We need 20,000,000 of these contacts a year, four to a plug. Each joins one insulated stranded wire to a spring in a network jack.

Heights are in mm above the contact edge once seated; lengths run along the wire. The plastic body has a recess 3.44 long from 0.3 up to a ledge at 0.9, then a slot 2.14 long up to the wire's passage. Both are 0.31 wide, and the slot's sides towards other contacts are open over the middle 1.0. The passage spans 2.24 to 3.35, with the wire's centre at 2.80; insulation is 0.89 to 1.02 across.

The contact ships 1.18 lower, held in place and clear of the passage. A crimp tool pushes it home once. It must then pass the wire's centre by at least 0.25 and never back out.

The spring slides along the lower edge for 2,500 matings, carrying up to 1.5 A, indoors at -10 to 60 C.

A flat T suits the recess and slot, and can be stamped from strip at this volume. I use hard phosphor bronze, 0.35 mm thick, which is 0.04 mm tight in the slot. It is nickel plated, with gold only on the head, where the spring slides. The head's lower corners have a 0.25 mm radius for the same reason.

The blade is 3.3 mm high. Seated, its points pass the wire's centre by 0.5 mm and stop 0.05 mm below the passage roof. As shipped, they are 0.12 mm clear of the passage. There are two points, 1.2 mm apart, coined on both faces to 0.15 mm at the tips so that they pierce.

The slot's sides are open midway, so the barbs sit on the shank's edges. They measure 2.44 mm across and bite 0.15 mm at each end. Their square faces lie 2.1 mm above the contact edge: just above the ledge as shipped, and still below the passage once seated. One pair therefore holds in both positions.

The model, in FreeCAD:

```python
"""Short blade."""

import FreeCAD as App
import Part
from FreeCAD import Vector

BLADE_T = 0.35
HEAD_L = 3.4
HEAD_H = 0.9
HEAD_R = 0.25
SHANK_W = 2.1
CLEFT_W, CLEFT_H, CLEFT_R = 0.7, 1.0, 0.3
SHORT_H, POINT_X, POINT_H = 3.3, 0.6, 0.5
COIN, COIN_H = 0.1, 0.4  # the points are coined to a bevel on both faces
BARB, BARB_Y = 0.17, 2.1  # a barb on each edge bites the slot's end, both as supplied and crimped
BARB_R = 0.05


def upright_edges(shape, half_width, y):
    """Selects the upright edges at height y, no further than half_width from the middle."""
    edges = []
    for edge in shape.Edges:
        centre = edge.CenterOfMass
        upright = abs(centre.z - BLADE_T / 2) < 0.01
        if upright and abs(centre.x) < half_width + 0.01 and abs(centre.y - y) < 0.01:
            edges.append(edge)
    return edges


side, foot = SHANK_W / 2, SHORT_H - POINT_H
cleft_y = SHORT_H - CLEFT_H

# from the contact edge on y = 0, over the head's back, the barb and the point, into the cleft
half = [
    (HEAD_L / 2, 0),
    (HEAD_L / 2, HEAD_H),
    (side, HEAD_H),
    (side, BARB_Y),
    (side + BARB, BARB_Y),
    (side, foot),  # a short blade's points rise straight from its barbs
    (POINT_X, SHORT_H),
    (CLEFT_W / 2, foot),
    (CLEFT_W / 2, cleft_y),
]

outline = [Vector(x, y, 0) for x, y in half + [(-x, y) for x, y in half[::-1]]]
blade = Part.Face(Part.makePolygon(outline + outline[:1])).extrude(Vector(0, 0, BLADE_T))
blade = blade.makeFillet(HEAD_R, upright_edges(blade, HEAD_L / 2, 0))
blade = blade.makeFillet(BARB_R, upright_edges(blade, side, BARB_Y))
blade = blade.makeFillet(CLEFT_R, upright_edges(blade, CLEFT_W / 2, cleft_y))

for face, inward in ((0, COIN), (BLADE_T, -COIN)):
    corners = [
        Vector(-side, SHORT_H - COIN_H, face),
        Vector(-side, SHORT_H, face),
        Vector(-side, SHORT_H, face + inward),
    ]
    bevel = Part.Face(Part.makePolygon(corners + corners[:1])).extrude(Vector(SHANK_W, 0, 0))
    blade = blade.cut(bevel)

result = blade
Part.show(result)
```
